Background: the left foot of a rolling toy robot needs a sole that also carries its drive. Datum: the middle of the wheel axle, 14 mm above the floor.

- Wheels: 28 mm across, from 12 to 20 mm each side, on a 2 mm axle. Their first 0.8 mm is only a hub, 5.4 mm across. A gear's hub, 4.6 mm across, sits on the axle and reaches out to the inner wheel.
- Gear pin: 2 mm, 10 mm ahead. Gears reach 7.8 mm from either shaft.
- Motor: 20.1 × 15.1 × 25 mm, lying flat, axis 5 mm outward, front face 24.1 mm ahead. Its shaft points to the heel, and it has a round boss at each end, 6.1 mm across at the pinion and 10 mm at the tail. Its pinion pushes a crown gear sideways, which must stay in mesh.
- Toe rollers: 14 mm across, 64 mm ahead, from 11 to 17 mm either side of a point 20 mm outward, on a 2 mm axle 35 mm long.
- Heel roller: the same size, 21 mm behind, 8 mm outward, axis 7.3 mm above the floor, on a 2 mm pin 18 mm long.
- A cover closes the drive at axle height with three 2.2 mm screws.
- The shoe, turned out 20 degrees, holds the edge in a groove 117 mm long, 66 mm wide and 1.9 mm high at the sides (2.6 mm at toe and heel), about 4 mm above the floor. The groove's middle is 29 mm ahead and 8 mm outward.
- 60,000 a year, without side slides.

One moulding can be sole and lower gear case together, which keeps shafts and motor in line. It is injection moulded in ABS. A 1.8 mm plate with the shoe's outline fits the groove, and a tray rises from it to axle height. Axle, gear pin and motor drop into half-round saddles from above, and the cover completes them.

The gear room goes down to 5.5 mm above the floor. That clears the gears, which reach 6.2 mm, and leaves a 1.5 mm floor. A rib stands behind the crown gear and takes the pinion's push. The gap is 0.1 mm at axle height and 0.05 mm lower down, where the draft thickens the rib.

The roller bearings are 2.15 mm slots that open downward, so the mould forms them without slides. Small bars below the axles keep these from dropping out. Windows in the plate let wheels and rollers through, and three posts take the cover's screws.

CAD program (CadQuery, mm):

```python
"""Left sole. The origin lies on the floor, 14 mm below the middle of the wheel axle; x points outward, y to the heel and z up."""

import math
import cadquery as cq

SIDES = (1, -1)
TOE_OUT = 20
RIB = 1.4
DRAFT = 0.7
PIN_DRAFT = 0.55
BORE_PLAY = 0.1
SMALL_BOSS = 4.6
SMALL_PILOT = 1.7
PLATE = 1.8  # doors, covers and soles
COVE, ROOT = 0.9, 0.7  # radii of inside corners: between walls, and at the roots of ribs and thin walls
SOLE_Z, SOLE_INSET = 4, 1.15
MODULE = 0.5
SHAFT = 2
PINION_TEETH = 10
GEAR_TEETH = 30
HUB = 4.6
CROWN_BACK = 4
CROWN_FLOAT = 0.12
CENTRES = MODULE * (PINION_TEETH + GEAR_TEETH) / 2  # the bores' play adds 0.12 under load, which leaves a contact ratio of 1.16
MOTOR_D = 20.1
MOTOR_FLATS = 15.1
MOTOR_L = 25
MOTOR_BOSS = 6.1
TERMINAL_X = 6.6
MOTOR_TAIL_D = 10
AXLE_AT = (2, 5)
AXLE_L = 40
WHEEL_D = 28
TYRE_WIDE = 6
WHEEL_X = 12
AXLE_Z = WHEEL_D / 2
MOTOR_X, MOTOR_Y, CASE_X, CASE_SIDE, CASE_BACK, CASE_HIGH, FIRST_LEVEL = 5, -24.1, 8.2, 3, 9, 8.5, 4.6
CASE_SCREWS = ((-8.8, -30), (0, 12.7), (13.5, -19))
ROLLER_AT = (20, -64)
ROLLER_D = 14
ROLLER_X = 11
HEEL_AT, HEEL_Z, HEEL_PIN_L = (8, 21), ROLLER_D / 2 + 0.3, 18  # the heel roller is just off the floor, so that it takes no weight from the tyres
SOLE_SHAPE = (2.8, 4.5)  # round toe, square heel
# height, toe, heel, half width and the powers of the two ends
SHOE = ((2, -84, 34, 33.5, *SOLE_SHAPE), (7, -85, 35, 34.5, *SOLE_SHAPE), (18, -85, 35, 34.5, *SOLE_SHAPE),
        (27, -84, 34, 33, *SOLE_SHAPE), (30, -81, 32, 31.5, *SOLE_SHAPE))


def running_sums(steps):
    return [sum(steps[:k]) for k in range(len(steps) + 1)]


def count_up_to(keys, key):
    return sum(k <= key for k in keys)


def contour(rows, count=160):
    """Fine rows on curves that pass through the given ones and never overshoot them."""
    steps = [math.hypot(b[0] - a[0], max(abs(q - p) for p, q in zip(a[1:4], b[1:4]))) for a, b in zip(rows, rows[1:])]
    rates = [[(q - p) / h for p, q in zip(a, b)] for a, b, h in zip(rows, rows[1:], steps)]
    slopes = [rates[0], *([2 * p * q / (p + q) if p * q > 0 else 0 for p, q in zip(a, b)] for a, b in zip(rates, rates[1:])), rates[-1]]
    starts, fine = running_sums(steps), []
    for s in (starts[-1] * i / count for i in range(count + 1)):
        k = min(count_up_to(starts, s), len(steps)) - 1
        t, h = (s - starts[k]) / steps[k], steps[k]
        fine.append([(1 + 2 * t) * (1 - t) ** 2 * a + t * (1 - t) ** 2 * h * p + t * t * (3 - 2 * t) * b + t * t * (t - 1) * h * q
                     for a, b, p, q in zip(rows[k], rows[k + 1], slopes[k], slopes[k + 1])])
    return fine


def between(rows, keys, key):
    k = min(max(count_up_to(keys, key), 1), len(keys) - 1)
    t = min(max((key - keys[k - 1]) / (keys[k] - keys[k - 1]), 0), 1)
    return [a + (b - a) * t for a, b in zip(rows[k - 1], rows[k])]


def row_at(u, inset):
    """The row at u of the surface that lies inset below the skin."""
    fine = contour(SHOE)
    places = [r[0] for r in fine]
    ball = [(between(fine, places, u + inset * math.sin(a)), inset * math.cos(a)) for a in (math.radians(k) for k in range(-90, 91, 5))]
    return [max(r[1] + d for r, d in ball), min(r[2] - d for r, d in ball), min(r[3] - d for r, d in ball), *between(fine, places, u)[4:]]


def sole_outline(inset):
    v0, v1, high, *n = row_at(SOLE_Z + 0.5, inset)
    mid, wide = (v0 + v1) / 2, (v1 - v0) / 2
    lean, ends = min(math.tan(math.radians(2.4)) * high, 0.3 * wide), []
    for way, power in zip((-1, 1), n):
        turns = [(math.cos(t) ** (2 / power), math.sin(t) ** (2 / power)) for t in (math.pi / 2 * k / 60 for k in range(60))] + [(0, 1)]
        fine = [(high * s, mid + way * (wide - lean * s) * c) for c, s in turns]
        run = running_sums([math.dist(a, b) for a, b in zip(fine, fine[1:])])
        ends.append([between(fine, run, run[-1] * k / 7) for k in range(8)])
    points = [*ends[0], *ends[1][-2::-1]]
    first = math.dist(points[0], points[1]) / math.hypot(high, lean)
    last = math.dist(points[-2], points[-1]) / math.hypot(high, lean)

    outline = cq.Workplane("XY", origin=(0, 0, SOLE_Z))
    for side in SIDES:
        outline = outline.spline(
            [(side * h, v) for h, v in points],
            tangents=[(side * high * first, lean * first), (-side * high * last, lean * last)],
            parameters=list(range(len(points))),
            scale=False,
        )
    return outline.wire()


def cone(at, d, length, draft):
    """A round of diameter d at its top, which swells downward by the draft (or narrows, if that is negative)."""
    foot = d / 2 + length * math.tan(math.radians(draft))
    return cq.Workplane(obj=cq.Solid.makeCone(d / 2, foot, length, cq.Vector(*at), cq.Vector(0, 0, -1)))


def block(xs, ys, zs):
    size = [abs(b - a) for a, b in (xs, ys, zs)]
    return cq.Workplane("XY", origin=(min(xs), min(ys), min(zs))).box(*size, centered=False)


def wedge(xs, ys, zs, draft=DRAFT):
    """A block that has its sizes at its top, and swells by the draft downward."""
    wide, long, high = (abs(b - a) for a, b in (xs, ys, zs))
    swell = high * math.tan(math.radians(draft))
    corner = cq.Plane((min(xs), min(ys), max(zs)), (1, 0, 0), (0, 1, 0))
    return cq.Workplane(corner).wedge(wide, high, long, -swell, -swell, wide + swell, long + swell, centered=False)


def is_rib_root(edge):
    """Whether an edge of the gear room lies where a rib meets the floor or an end wall."""
    at = edge.Center()
    return abs(at.x - 0.8) < 1.8 and at.z < AXLE_Z and (at.z < 6 or abs(at.y + 7.5) > 12)


top, (x, y), (u, v) = SOLE_Z + PLATE, ROLLER_AT, HEEL_AT
motor_xs, motor_back = (MOTOR_X - MOTOR_D / 2 - 0.1, MOTOR_X + MOTOR_D / 2 + 0.1), MOTOR_Y - MOTOR_L - 0.1

# For toe and heel: the middle of the axle, and from and to how far each of its two bearings stands from there.
roller_axles = (((*ROLLER_AT, ROLLER_D / 2), (ROLLER_X - 3.4, ROLLER_X - 0.4)),
                ((*HEEL_AT, HEEL_Z), (TYRE_WIDE / 2 + 0.4, TYRE_WIDE / 2 + 3.4)))

sole = (
    sole_outline(SOLE_INSET)
    .extrude(PLATE)
    .translate((-AXLE_AT[0], -AXLE_AT[1], 0))
    .rotate((0, 0, 0), (0, 0, 1), TOE_OUT)
)

# The solid outside of the gear case, round gears and motor; its walls swell toward the sole
outside = (AXLE_Z, top - 0.5)
sole = (
    sole
    .union(wedge((-CASE_X - CASE_SIDE, CASE_X + CASE_SIDE), (MOTOR_Y, CASE_BACK + RIB), outside))
    .union(wedge((motor_xs[0] - RIB, motor_xs[1] + RIB), (motor_back - RIB, MOTOR_Y + RIB), outside))
)
sole = sole.edges("%LINE").filter(lambda e: abs(e.Center().z - top) < 0.01).fillet(ROOT)

# Gear room and motor bay. One rib spaces the axle's gears; the other stands behind the crown gear,
# just where the pinion pushes it away, and keeps their teeth about 0.8 mm deep in mesh.
inside = (AXLE_Z + 1, AXLE_Z - CASE_HIGH)
through, crown = (inside[0] + 1, inside[1] - 1), MOTOR_X - CROWN_BACK - CROWN_FLOAT
spacer = wedge((MOTOR_X - FIRST_LEVEL + 0.25, MOTOR_X - FIRST_LEVEL + 0.25 + RIB), (-2.4, CASE_BACK + 1), through)
thrust = wedge((crown - RIB, crown), (MOTOR_Y, -CENTRES - 4.5), through, PIN_DRAFT)
gears = (
    wedge((-CASE_X - 0.1, CASE_X + 0.1), (MOTOR_Y + RIB, CASE_BACK), inside, -DRAFT)
    .edges("not >Z").fillet(COVE)
    .cut(spacer)
    .cut(thrust)
    .edges().filter(is_rib_root).fillet(ROOT)
)
motor = (
    wedge(motor_xs, (motor_back - 0.1, MOTOR_Y + 0.1), (inside[0], AXLE_Z - (MOTOR_FLATS / 2 + 0.05)), -DRAFT)
    .edges("not >Z").fillet(COVE)
)
sole = sole.cut(gears).cut(motor)

# The saddles of axle, pin and motor
for at, d, length in (
    ((-CASE_X + 2, 0, AXLE_Z), SHAFT + BORE_PLAY, -19),
    ((-CASE_X + 1, 0, AXLE_Z), HUB + BORE_PLAY, 5),
    ((-10.1, -CENTRES, AXLE_Z), SHAFT + 0.04, -20.2),
):
    sole = sole.cut(cq.Workplane("ZY", origin=at).circle(d / 2).extrude(length))
for at, d, length in (
    ((MOTOR_X, MOTOR_Y - 1, AXLE_Z), MOTOR_BOSS + 0.1, 3.9),
    ((MOTOR_X, motor_back - 2, AXLE_Z), MOTOR_TAIL_D + 0.1, 3),
):
    sole = sole.cut(cq.Workplane("ZX", origin=at).circle(d / 2).extrude(length))
sole = sole.cut(block((MOTOR_X - TERMINAL_X - 1.2, MOTOR_X + TERMINAL_X + 1.2), (motor_back - 2, motor_back + 1), (AXLE_Z - 1.6, AXLE_Z + 1.6)))

for at in CASE_SCREWS:
    sole = sole.union(cone((*at, AXLE_Z), SMALL_BOSS + 1, AXLE_Z - top + 0.5, DRAFT))

for (a, b, c), (near, far) in roller_axles:
    for s in SIDES:
        sole = sole.union(wedge((a + s * near, a + s * far), (b - 2.7, b + 2.7), (top - 0.5, c + 3)))
sole = sole.union(block((x - 4, x + 4), (y - 1.5, y + 1.5), (top - 0.5, (ROLLER_D - SHAFT) / 2 - 0.08)))  # keeps the toe axle up
for s in SIDES:  # and these the heel pin
    sole = sole.union(block((u + s * (HEEL_PIN_L / 2 - 1.8), u + s * HEEL_PIN_L / 2), (v - 1.5, v + 1.5), (top - 0.5, HEEL_Z - SHAFT / 2 - 0.08)))

# The bearings open downward, through the sole
for (a, b, c), (near, far) in roller_axles:
    for s in SIDES:
        sole = sole.cut(
            cq.Workplane("YZ", origin=(a + s * (near - 0.2), b, c - 3))
            .slot2D(6 + SHAFT + 0.15, SHAFT + 0.15, 90)
            .extrude(s * (far - near + 0.4))
        )

# Openings for wheels and rollers
for s in SIDES:
    sole = sole.cut(block((s * (WHEEL_X + 0.1), s * (AXLE_L / 2 + 0.8)), (-12, 12), (0, top + 1)))
    sole = sole.cut(block((x + s * (ROLLER_X - 0.25), x + s * (ROLLER_X + TYRE_WIDE + 0.5)), (y - 7.6, y + 7.6), (0, top + 1)))
sole = sole.cut(block((u - TYRE_WIDE / 2 - 0.25, u + TYRE_WIDE / 2 + 0.25), (v - 7.4, v + 7.4), (0, top + 1)))

for at in CASE_SCREWS:
    sole = sole.cut(cone((*at, AXLE_Z + 0.5), SMALL_PILOT + 0.06, AXLE_Z + 0.5 - top, -PIN_DRAFT))

result = sole
```
